- Vertical arm of a lathe loader. It slides 1,200, plus 30 of overrun at each end, through two guide blocks that together cover 292.
- Right face: a size 20 rail (M5 screws at 60), centred 12 in front of the axis, and a 24 mm gear rack (M6 at 125, 9 from its back), with its back 12 behind the axis.
- Lower end: a wrist on four M6 screws, 44 square, located by two 4 mm dowels.
- Rear face: two catch lugs, centred 37 and 1,541 above the lower end, each on four M6 screws; up to 4.7 kN.
- Left face: an energy chain's end at 882, on M4 screws. Its seven 4 mm lines go on to the wrist.
- A cover stands 53 in front of the axis, and the end stops that meet the lugs stand 32 behind it.
- The drive lifts 350 N continuously, so weight counts.
- 60 a year.

Stroke, overruns and blocks add up to 1,200 + 60 + 292 = 1,552, so the arm is 1,560 long.

I give it its own extruded section, 60 square, in 6063-T6. A year's 94 m weighs about 365 kg, a sensible press run. Most walls are 3 mm. The right one is 8, enough thread for the rail's M5 screws, and 15 mm bosses fill the corners for the rack, lug, chain and wrist screws. It weighs 6 kg.

A rib 14 wide and 3 high stands between rail and rack. Both are pushed against its flanks, so one milling set-up fixes their distance and makes them parallel.

The lines enter through a 30 x 44 slot at 825, just below the chain's end, and run down inside, away from chips. The dowel holes sit in the thick wall.

The arm is slender: 1.28 m below the middle of the lower block, 10 N sideways moves its end about 0.16 mm.

The part in CadQuery (millimetres):

```python
"""Arm."""

import cadquery as cq

PITCH = {3: 0.5, 4: 0.7, 5: 0.8, 6: 1, 8: 1.25, 10: 1.5, 12: 1.75, 20: 2.5}  # ISO 261, coarse
DOWEL_HOLE = 6
RAIL_PITCH = 60
GUIDE_20 = dict(width=20, height=30)  # profile rail, size 20
DATUM_H = 3
RACK_HOLE_PITCH = 125
BIG = dict(rack_hole=9)  # 80 frame: X and Z

Z_RANGE = (-375, 825)
ABSORBER_GAP = 5
ABSORBER_BODY = 95
ABSORBER_STROKE = 25
ABSORBER_CAP = (17, 8)
ABSORBER_L = ABSORBER_BODY + ABSORBER_STROKE + ABSORBER_CAP[1]
Z_CHAIN = (26, 50, 55, 40)
CHAIN_END = 45
CHAIN_CHEEK = 9

HEAD_Z = 1838
HEAD_T = 12
SEAT_T = 10
BEAM_H = 100
BEAM_Z = HEAD_Z + HEAD_T + SEAT_T + BEAM_H
PAD_H = 8
PLATE_T = 16
SADDLE_Z = BEAM_Z + PAD_H + GUIDE_20["height"] + PLATE_T
ARM_W, ARM_L, ARM_WALL, ARM_SEAT_WALL, ARM_BOSS, ARM_EDGE = 60, 1560, 3, 8, 15, 2  # walls and bosses
Z_RAIL_Y, Z_RACK_Y, Z_RACK_L = -12, 12, 1500
ARM_DATUM = (Z_RAIL_Y + GUIDE_20["width"] / 2, Z_RACK_Y)  # rail and rack lie against the two flanks of this rib
HOLDER_Z = 150
Z_CHAIN_Z = 481
Z_RUNS = (348, 485)  # the outer run goes on down to its anchor in the cover: the bend rolls 188 down it as the arm sinks
ARM_Z = 1150
ARM_SCREW = 22
LUG = (36, 58)
LUG_REACH = ABSORBER_L + 1 + ABSORBER_GAP + LUG[0] / 2
Z_LUGS = [SADDLE_Z - ARM_Z + HOLDER_Z + side * LUG_REACH - end for side, end in zip((1, -1), Z_RANGE)]
Z_DRIVER = SADDLE_Z - ARM_Z + Z_CHAIN_Z + CHAIN_END / 2 - Z_RUNS[1]
ARM_SLOT, ARM_SLOT_Z = (30, 44), 825  # the tubes enter the arm here


def holes(places, d, depth):
    """Plain holes that start at the places and run along the workplane's normal."""
    return places.circle(d / 2).extrude(depth)


def blind_taps(places, thread, depth):
    wide = holes(places, thread, depth)
    return wide.union(holes(places, round(thread - PITCH[thread], 1), depth + 2 * PITCH[thread]))


def profile(width, height, walls, boss):
    """Inner corners of a hollow extrusion with a screw boss in each corner; walls: left, right, top and bottom."""
    x, y = width / 2, height / 2
    left, right, top, u, v = walls[0] - x, x - walls[1], y - walls[2], x - boss, y - boss
    return [(-u, -top), (u, -top), (u, -v), (right, -v), (right, v), (u, v), (u, top), (-u, top), (-u, v), (left, v), (left, -v), (-u, -v)]


ARM_PROFILE = profile(ARM_W, ARM_W, (ARM_WALL, ARM_SEAT_WALL, ARM_WALL), ARM_BOSS)

arm = (
    cq.Workplane("XY")
    .rect(ARM_W, ARM_W)
    .extrude(ARM_L)
    .edges("|Z")
    .chamfer(ARM_EDGE)
    .cut(cq.Workplane("XY").polyline(ARM_PROFILE).close().extrude(ARM_L))
)
arm = arm.union(
    cq.Workplane("XY")
    .box(DATUM_H, ARM_DATUM[1] - ARM_DATUM[0], ARM_L, centered=False)
    .translate((ARM_W / 2, ARM_DATUM[0], 0))
)

# rail and rack
rail_holes = cq.Workplane("YZ", origin=(ARM_W / 2, Z_RAIL_Y, ARM_L / 2)).rarray(1, RAIL_PITCH, 1, ARM_L // RAIL_PITCH)
arm = arm.cut(holes(rail_holes, 5, -ARM_SEAT_WALL))
rack_holes = cq.Workplane("YZ", origin=(ARM_W / 2, Z_RACK_Y + BIG["rack_hole"], ARM_L - Z_RACK_L / 2)).rarray(
    1, RACK_HOLE_PITCH, 1, Z_RACK_L // RACK_HOLE_PITCH
)
arm = arm.cut(holes(rack_holes, 6, -ARM_BOSS))

# absorber lugs
for z in Z_LUGS:
    lug_holes = cq.Workplane("XZ", origin=(0, ARM_W / 2, z)).rarray(2 * ARM_SCREW, 20, 2, 2)
    arm = arm.cut(blind_taps(lug_holes, 6, 11))

# the four screws of the chain's end link
driver_holes = cq.Workplane("YZ", origin=(-ARM_W / 2, 0, Z_DRIVER)).rarray(Z_CHAIN[1] - CHAIN_CHEEK, 24, 2, 2)
arm = arm.cut(blind_taps(driver_holes, 4, 11))

# lower end
end_holes = cq.Workplane("XY").rarray(2 * ARM_SCREW, 2 * ARM_SCREW, 2, 2)
arm = arm.cut(blind_taps(end_holes, 6, 17))
pins = cq.Workplane("XY").pushPoints([((ARM_W - ARM_SEAT_WALL) / 2, y) for y in (-11, 11)])
arm = arm.cut(holes(pins, 4, DOWEL_HOLE))

# tube slot
arm = arm.cut(
    cq.Workplane("YZ", origin=(-ARM_W / 2, 0, ARM_SLOT_Z))
    .rect(*ARM_SLOT)
    .extrude(ARM_WALL)
    .edges("|X")
    .fillet(6)
)

result = arm
```
